Two of these members, one at the top and one at the bottom, tie the uprights of a tall, narrow screen panel together. The uprights are 18.5 mm thick and stand 323 mm apart; from the rail's inner edge, they end 44.5 mm further out, and their lower ends alone must touch the floor. A groove in each upright runs on behind the rail's end, up to 11.5 mm from that same inner edge. The rail also holds the edge of a glued infill, 5.5 mm thick, which reaches 7 mm past the inner edge with its front 4.9 mm in front of mid-thickness. People lift the whole screen by the top one, with about 70 N, and the corners must resist racking and twisting. It lives in dry rooms, is sold cheaply, and 160,000 are needed a year.

Strength hardly matters here: 70 N in the middle of 323 mm gives 5650 N·mm, and even the 33.5 mm of height left above the groove sees under 2 MPa. So light cedar will do, sawn to 323 mm and painted, with bare glue faces.

The section is 41 × 18.5 mm. At 41 high, the rail stays 3.5 mm short of the uprights' ends and clear of the floor. A groove 6 mm wide and 7.5 deep, 2 mm in front of the middle, runs straight through, so the infill can slide in from one end; its lips have a 1 mm chamfer.

Each end has two 6.1 mm holes, 16 deep, for 6 × 30 glued dowels. Two keep the rail from twisting where one would let it turn. They sit 18 and 32 mm from the inner edge, so that the first clears the uprights' groove by about 3.5 mm. The ends are bored in a jig, and the same piece serves top and bottom.

The part in CadQuery (millimetres):

```python
"""Rail. Along x, its inner edge on z = 0."""

import cadquery as cq

HEIGHT = 1700
THICK = 18.5
COLUMNS, ROWS = 6, 14
CELL_W, CELL_H, BAR = 43, 103, 13
HORN = 3.5  # the stiles stand past the rails; the lower horns are the feet
EASE = 1  # radius on the long edges of stiles and rails
OPEN_W = COLUMNS * (CELL_W + BAR) - BAR
OPEN_H = ROWS * (CELL_H + BAR) - BAR
RAIL_H = (HEIGHT - OPEN_H) / 2 - HORN
BORDER = 7  # how far the infill reaches into the groove
GROOVE_W, GROOVE_DEPTH, LEAD_IN = 6, BORDER + 0.5, 1
GROOVE_Y = -2  # toward the front, where the infill lies
DOWEL_D, DOWEL_L = 6, 30
DOWEL_HOLE, DOWEL_DEPTH = DOWEL_D + 0.1, DOWEL_L / 2 + 1  # for DIN 68150 dowels
DOWEL_AT = (18, 32)  # from the rail's inner edge

groove = (
    cq.Workplane("YZ", origin=(0, GROOVE_Y, 0))
    .polyline([
        (-GROOVE_W / 2 - LEAD_IN, 0),
        (-GROOVE_W / 2, LEAD_IN),
        (-GROOVE_W / 2, GROOVE_DEPTH),
        (GROOVE_W / 2, GROOVE_DEPTH),
        (GROOVE_W / 2, LEAD_IN),
        (GROOVE_W / 2 + LEAD_IN, 0),
    ])
    .close()
    .extrude(OPEN_W / 2, both=True)
)

dowel_holes = (
    cq.Workplane("YZ", origin=(-OPEN_W / 2, 0, 0))
    .pushPoints([(0, z) for z in DOWEL_AT])
    .circle(DOWEL_HOLE / 2)
    .extrude(DOWEL_DEPTH)
)

rail = (
    cq.Workplane("XY")
    .box(OPEN_W, THICK, RAIL_H, centered=(True, True, False))
    .edges("|X")
    .fillet(EASE)
    .cut(groove)
    .cut(dowel_holes)
    .cut(dowel_holes.mirror("YZ"))
)

result = rail
```
